- Insulates a live steel clamping cage in a 690 V wire terminal, and keeps a wire from being pushed in beneath the raised cage.
- Datum: top of the cage's floor, on the screw's axis; x points to the wire entry.
- Cage: 8 mm long (x ±4), 14 mm wide, z −2 to 13.8, open at both ends for the wire. Its bends have a 3 mm outer radius, so its sides are flat only from z 1 up to 8.8 (−y side) and 10.8 (+y side). An M5 screw enters from above.
- It rises 7.3 mm with the cage.
- Wire entry in the housing: 7.2 mm wide, its sill at z 0 with the cage down.
- Housing guides 16.5 mm apart, at x −5 to −2 and 2.7 to 6; pocket floor at z −3.1. A slot at x 3.7 to 5.3, 7.2 mm wide, goes down to z −6.9, its outer bottom corner sloped.
- The cage's turning torque, up to 2.5 N·m, passes through it to the guides.
- 300,000 a year.

Between cage and guides there is 1.25 mm a side, so the guard is a 1 mm jacket that slides on along x and leaves 0.25 mm to run in. A 6 mm slit in its top lets the screw through.

An apron hangs from the front edge, 6.7 mm wide and 1 mm thick. With the cage down it hides in the housing's slot; as the cage rises it follows and closes the entry. The slot allows 6.9 mm, so it is 6.6 mm long and leaves 0.7 mm open above the sill at full lift. Its tip is chamfered to suit the slot.

The torque presses the jacket on the guides at its ends: 2.5 N·m over some 6 mm is 400 N. The narrower guide meets the last 1.3 mm of the jacket, and the cage's side behind it is flat over 7.8 mm of height, so the pressure there is about 40 MPa. Glass-filled, flame-retardant PA6 carries that. It is injection moulded, drawn along x.

CAD program (FreeCAD, mm):

```python
"""Cage guard. A jacket that rides on the cage; its apron shuts the entry below the cage's floor."""

import math

import FreeCAD as App
import Part
from FreeCAD import Vector

DRAFT = 0.6
PLAY = 0.25
ENTRY_Y = 3.6
CAGE_T = 2
CAGE_L = 8
CAGE_W = 10
CAGE_H = 9.8
FLAP_GAP = 0.04
GUARD_T, GUARD_GAP, APRON_H, APRON_BEVEL = 1, 6, 6.6, 0.6


def span(x, y0, y1, z0, z1):
    """A rectangle by its edges, square to the X axis."""
    return Part.makePolygon([
        Vector(x, y0, z0),
        Vector(x, y1, z0),
        Vector(x, y1, z1),
        Vector(x, y0, z1),
        Vector(x, y0, z0),
    ])


def extrude_drafted(x, y0, y1, z0, z1, length, angle=DRAFT):
    """Extrudes a span towards -X, narrowing as it goes; a negative angle widens it."""
    d = length * math.tan(math.radians(angle))
    start = span(x, y0, y1, z0, z1)
    end = span(x - length, y0 + d, y1 - d, z0 + d, z1 - d)
    return Part.makeLoft([start, end], True, True)


CAGE_TOP = CAGE_H + 2 * CAGE_T + FLAP_GAP

y, front = CAGE_W / 2 + CAGE_T, CAGE_L / 2

# The openings widen towards the back, so that the walls narrow on both sides
guard = extrude_drafted(front, -y - GUARD_T, y + GUARD_T, -CAGE_T - GUARD_T, CAGE_TOP + GUARD_T, CAGE_L)
guard = guard.cut(extrude_drafted(front, -y, y, -CAGE_T, CAGE_TOP, CAGE_L, -DRAFT))
guard = guard.cut(extrude_drafted(front, -GUARD_GAP / 2, GUARD_GAP / 2, 0, 2 * CAGE_TOP, CAGE_L, -DRAFT))

apron_y = ENTRY_Y - PLAY
apron = Part.Face(Part.makePolygon([
    Vector(front, -apron_y, 0),
    Vector(front, -apron_y, -APRON_H),
    Vector(front + GUARD_T - APRON_BEVEL, -apron_y, -APRON_H),
    Vector(front + GUARD_T, -apron_y, -APRON_H + APRON_BEVEL),
    Vector(front + GUARD_T, -apron_y, 0),
    Vector(front, -apron_y, 0),
])).extrude(Vector(0, 2 * apron_y, 0))

result = guard.fuse(apron).removeSplitter()
Part.show(result)
```
